One piece must join three aluminium rails at the rear right top corner of a 3D printer and hold two belt idlers. Datum: the frame's outer top corner; x inward along the rear, y forward, z up, in mm.

- Side rail: x 0 to 20, from y 0 forward, z -40 to 0. M5 threads in its end at x 10, z -10 and -30.
- Rear rail: from x 40 inward, y 0 to 20, z -40 to 0.
- Upright: x 0 to 40, y 0 to 20, top at z -40. The finished top frame is lowered on to it.
- Rails take M5 slot nuts along the middle of each 20 mm of face.
- Idlers: one upright M3 axis at x 25.8, y 26; stacks 9.5 high, 11.5 across, at z -10 and -30. Belts turn 90° there, from forward to inward, at up to 26 N.
- The gantry's plate, x -7.5 to -1.5, must stop at y 36. Its wheels on top of the side rail, x 5.6 to 14.4, then reach y 34.35.
- Room temperature. One a year.

Three rails meet on their outer faces, so three 5 mm plates at right angles cover side, back and top. The side and back plates reach down to z -80, which gives 40 mm of grip on the upright, and 13 M5 holes meet the slots and the threaded bores. A 0.8 mm chamfer at the lower edge finds the upright as the frame comes down.

Each idler pulls 26 × √2 = 37 N. A block over the upright's inner half carries both, with two forks 9.9 high, so a 9.5 stack has 0.4 of play. One M3 bolt runs through everything and is held above, between and below the idlers. The block ends at z -39.2, 0.8 clear of the upright, so the side rail seats first and sets the height.

The side plate's front edge at y 36 is the gantry's stop. The top plate ends at y 34, 0.35 clear of the gantry's wheels.

PLA is stiff and nothing here is warm. For a single piece, printing needs no tooling. It lies on its back plate.

The model, in CadQuery:

```python
"""Rear cap right. Origin at the frame's outer top corner; x points inward, y forward and z up. The block over the upright's inner half carries both rear idlers."""

import cadquery as cq

CELL = 20
HALF, WIDE = CELL / 2, 2 * CELL
WALL, FIT, LEAD_IN = 5, 0.15, 0.8
FORK_PLAY = 0.4
M3_HOLE = 3.4
M5_HOLE = 5.5
M3_SINK = 6.4
FRAME_X = 262.5
CAP_DROP = 80
REAR_CAP_W = 92
REAR_CAP_D = 36
CAP_RAIL_ROWS, CAP_UPRIGHT_ROWS = (-10, -30), (-50, -70)  # down from the top of the frame
REAR_CAP_SIDE, REAR_CAP_BACK, REAR_CAP_UPRIGHT = 26, (53, 78), -60
IDLER_BLOCK_H = WIDE - 0.8  # a rear cap's idler block ends clear of the upright, so that the side rail seats on it first
BELT_T = 1.4
PULLEY_OD = 12.22
BELT_TOOTH = 0.75
F623 = (3, 10, 4)
IDLER_SHIM = (3.05, 6, 0.5)
IDLER_H = 2 * F623[2] + 3 * IDLER_SHIM[2]
IDLER_FORK = IDLER_H + FORK_PLAY
ON_PULLEY, ON_IDLER = (PULLEY_OD + BELT_T) / 2 - BELT_TOOTH, (F623[1] + BELT_T) / 2
BELT_MOTOR_X = 236.3
OUTER_IDLER_X = BELT_MOTOR_X + ON_PULLEY - ON_IDLER
REAR_IDLER_IN = 26

idler = (FRAME_X - OUTER_IDLER_X, REAR_IDLER_IN)
inner, outer = WIDE - 2 * FIT, CELL + 2 * FIT

side = (
    cq.Workplane("YZ")
    .polyline([(-WALL, WALL), (REAR_CAP_D, WALL), (REAR_CAP_D, -WIDE), (CELL, -CAP_DROP), (-WALL, -CAP_DROP)])
    .close()
    .extrude(-WALL)
)
back = (
    cq.Workplane("XZ")
    .polyline([(0, WALL), (REAR_CAP_W, WALL), (REAR_CAP_W, -WIDE), (WIDE + WALL, -CAP_DROP), (0, -CAP_DROP)])
    .close()
    .extrude(WALL)
)
top = (
    cq.Workplane("XY")
    .polyline([(0, 0), (REAR_CAP_W, 0), (REAR_CAP_W, CELL), (WIDE, REAR_CAP_D - 2), (0, REAR_CAP_D - 2)])
    .close()
    .extrude(WALL)
)
idler_block = cq.Workplane("XY", origin=(outer, 0, -IDLER_BLOCK_H)).box(
    inner - outer, REAR_IDLER_IN + 7, IDLER_BLOCK_H, centered=False
)
cap = side.union(back).union(top).union(idler_block)

# idler forks, with a 45 degree chamfer on their mouths
forks = [((outer + inner) / 2, z) for z in CAP_RAIL_ROWS]
cap = cap.cut(
    cq.Workplane("XZ", origin=(0, REAR_CAP_D, 0))
    .pushPoints(forks)
    .rect(inner - outer, IDLER_FORK)
    .extrude(REAR_CAP_D - (REAR_IDLER_IN - 9))
)
cap = cap.cut(
    cq.Workplane("XZ", origin=(0, REAR_IDLER_IN + 7, 0))
    .pushPoints(forks)
    .rect(inner - outer + 2 * LEAD_IN, IDLER_FORK + 2 * LEAD_IN)
    .extrude(LEAD_IN, taper=45)
)

# finds the upright
cap = cap.cut(
    cq.Workplane("XY", origin=(WIDE, CELL, -CAP_DROP))
    .rect(2 * WIDE + 2 * LEAD_IN, WIDE + 2 * LEAD_IN)
    .extrude(LEAD_IN, taper=45)
)

# idler screw
cap = (
    cap.copyWorkplane(cq.Workplane("XY", origin=(0, 0, WALL)))
    .pushPoints([idler])
    .cboreHole(M3_HOLE, M3_SINK, 2)
)

# frame screws: side, top and back
cap = cap.cut(
    cq.Workplane("YZ")
    .pushPoints([(REAR_CAP_SIDE, z) for z in CAP_RAIL_ROWS] + [(HALF, z) for z in CAP_UPRIGHT_ROWS])
    .circle(M5_HOLE / 2)
    .extrude(-WALL)
)
cap = cap.cut(
    cq.Workplane("XY")
    .pushPoints([(HALF, REAR_CAP_SIDE)] + [(x, HALF) for x in REAR_CAP_BACK])
    .circle(M5_HOLE / 2)
    .extrude(WALL)
)
cap = cap.cut(
    cq.Workplane("XZ")
    .pushPoints(
        [(HALF, z) for z in CAP_RAIL_ROWS]
        + list(zip(REAR_CAP_BACK, CAP_RAIL_ROWS[::-1]))
        + [(x, REAR_CAP_UPRIGHT) for x in (HALF, CELL + HALF)]
    )
    .circle(M5_HOLE / 2)
    .extrude(WALL)
)

result = cap
```
